Design the pinion that takes the drive from a small DC motor into a servo's gear train. It runs greased at up to 8,000 rpm, in both directions, and stalls at 0.137 N m.

Measure in mm from the end of the motor's shaft, away from the motor as plus:

- Shaft: plain, 3.175 across, no flat. The motor's boss, 13 across, ends at -3.3.
- Wheel: 71 teeth, module 0.4, shift -0.5, 20 degrees, axis 17 away, face from -2.3 to +0.2.
- Another wheel passes over the shaft at +0.7.

The yearly number is 3,000. The pinion may never slip on the shaft.

Twice 17 mm over module 0.4 is 85 teeth, less 71 leaves 14. A shift of +0.5 matches the wheel and raises the root to 5.0 mm, which the bore needs.

A plain shaft calls for a press fit. The bore is ground to 3.155 mm, up to 0.02 mm tight. At that fit the 0.9 mm rim is stretched to about 930 N/mm². A brittle, fully hard rim would be at risk, so I use 42CrMo4 hardened through and tempered to 45 HRC. If tolerances leave only 0.005 mm, the pressure is still about 100 N/mm², and at a friction of 0.1 it holds about 0.33 N m, more than twice the stall torque.

The pinion is 2.5 mm long and pressed on flush with the shaft's end. It clears the boss by 0.8 mm and the wheel above by 0.7 mm. Chamfers of 0.2 mm on the bore start it on the shaft.

The model, in build123d:

```python
"""Motor pinion. Its end next to the motor lies on z = 0, which is -2.5 in the brief; z points away from the motor."""

import math
from collections import namedtuple
from build123d import *

THREAD_LEAD_IN = 0.2
PINION_PRESS = 0.02  # on the motor's plain shaft, as its maker asks
Teeth = namedtuple("Teeth", "module count shift")
PRESSURE_ANGLE = 20
TOPPING = 0.03  # modules off the tips of the smallest pinions, which would be too pointed
THINNING = 0.03  # off each gear's teeth, for quench and centres; with the journals' play the output has 0.4 degrees of backlash


def stage(module, pinion, wheel, shift):
    return Teeth(module, pinion, shift), Teeth(module, wheel, -shift), module * (pinion + wheel) / 2


MOTOR_PINION, FIRST_WHEEL, MOTOR_CENTRES = stage(0.4, 14, 71, 0.5)
MOTOR_PINION_L = 2.5  # pressed on flush with the shaft's end, it clears the motor's boss by 0.8 and the second wheel by 0.7
MOTOR_SHAFT_D = 3.175


def section(points):
    """Half of a round piece's section, from (radius, z) points."""
    with BuildSketch(Plane.XZ) as sketch:
        with BuildLine():
            Polyline(*points, close=True)
        make_face()
    return sketch.sketch


def tip_d(teeth):
    return teeth.module * (teeth.count + 2 * (1 + teeth.shift - TOPPING * (teeth.count <= 12)))


def polar(radius, angle):
    return radius * math.cos(angle), radius * math.sin(angle)


def involute(teeth, low, high, thinner):
    """(radius, angle from the tooth's middle) along one flank."""
    alpha, pitch_r = math.radians(PRESSURE_ANGLE), teeth.module * teeth.count / 2
    half = (teeth.module * (math.pi / 2 + 2 * teeth.shift * math.tan(alpha)) - thinner) / (2 * pitch_r) + math.tan(alpha) - alpha
    radii = [low + (high - low) * (k / 4) ** 1.5 for k in range(5)]
    angles = [math.acos(min(1, pitch_r * math.cos(alpha) / r)) for r in radii]
    return [(r, half - math.tan(a) + a) for r, a in zip(radii, angles)]


def root_fillet(teeth):
    """(radius, angle from the tooth's middle) along the curve that the hob's rounded tip leaves."""
    m, alpha, pitch_r = teeth.module, math.radians(PRESSURE_ANGLE), teeth.module * teeth.count / 2
    tip_r = 0.38 * m
    across = m * math.pi / 4 + THINNING / 2 - (1.25 * m - tip_r) * math.tan(alpha) - tip_r / math.cos(alpha)
    points = []
    for normal in (f * (math.pi / 2 - alpha) for f in (0, 0.65, 1)):
        u, v = across + tip_r * math.sin(normal), m * (teeth.shift - 1.25) + tip_r * (1 - math.cos(normal))
        x = -v * math.tan(normal)
        points.append((math.hypot(x, pitch_r + v), math.pi / teeth.count - math.atan2(x, pitch_r + v) + (x - u) / pitch_r))
    return points


def toothed(count, curves):
    """An outline of teeth, the first on +X; curves: one flank from root to tip, as arcs through three points each."""
    (root_r, root), (top_r, top), pitch = curves[0][0], curves[-1][-1], 2 * math.pi / count
    edges = []
    for middle in (k * pitch for k in range(count)):
        edges += [Edge.make_three_point_arc(*(polar(r, middle + side * a) for r, a in curve)) for curve in curves for side in (-1, 1)]
        edges.append(Edge.make_three_point_arc(*(polar(top_r, middle + a) for a in (-top, 0, top))))
        edges.append(Edge.make_three_point_arc(*(polar(root_r, middle + a) for a in (root, pitch / 2, pitch - root))))
    face = Face(Wire(edges))
    return face if face.normal_at().Z > 0 else -face


def gear_outline(teeth, beyond=0.05):
    """beyond: modules by which the teeth stand past the blank, whose outside then gives the tips."""
    root = root_fillet(teeth)
    flank = involute(teeth, root[-1][0], tip_d(teeth) / 2 + beyond * teeth.module, THINNING)
    flank[0] = root[-1]
    return toothed(teeth.count, [root, flank[::2]] if teeth.count > 25 else [root, flank[:3], flank[2:]])


def motor_pinion_profile():
    hole, tip, edge, top = (MOTOR_SHAFT_D - PINION_PRESS) / 2, tip_d(MOTOR_PINION) / 2, THREAD_LEAD_IN, MOTOR_PINION_L
    return [(hole + edge, 0), (tip - edge, 0), (tip, edge), (tip, top - edge), (tip - edge, top), (hole + edge, top), (hole, top - edge), (hole, edge)]


profile = motor_pinion_profile()
teeth = MOTOR_PINION

with BuildPart() as gear:
    revolve(section(profile), Axis.Z)
    extrude(gear_outline(teeth), max(z for _, z in profile) + 1, both=True, mode=Mode.INTERSECT)

result = gear.part
```
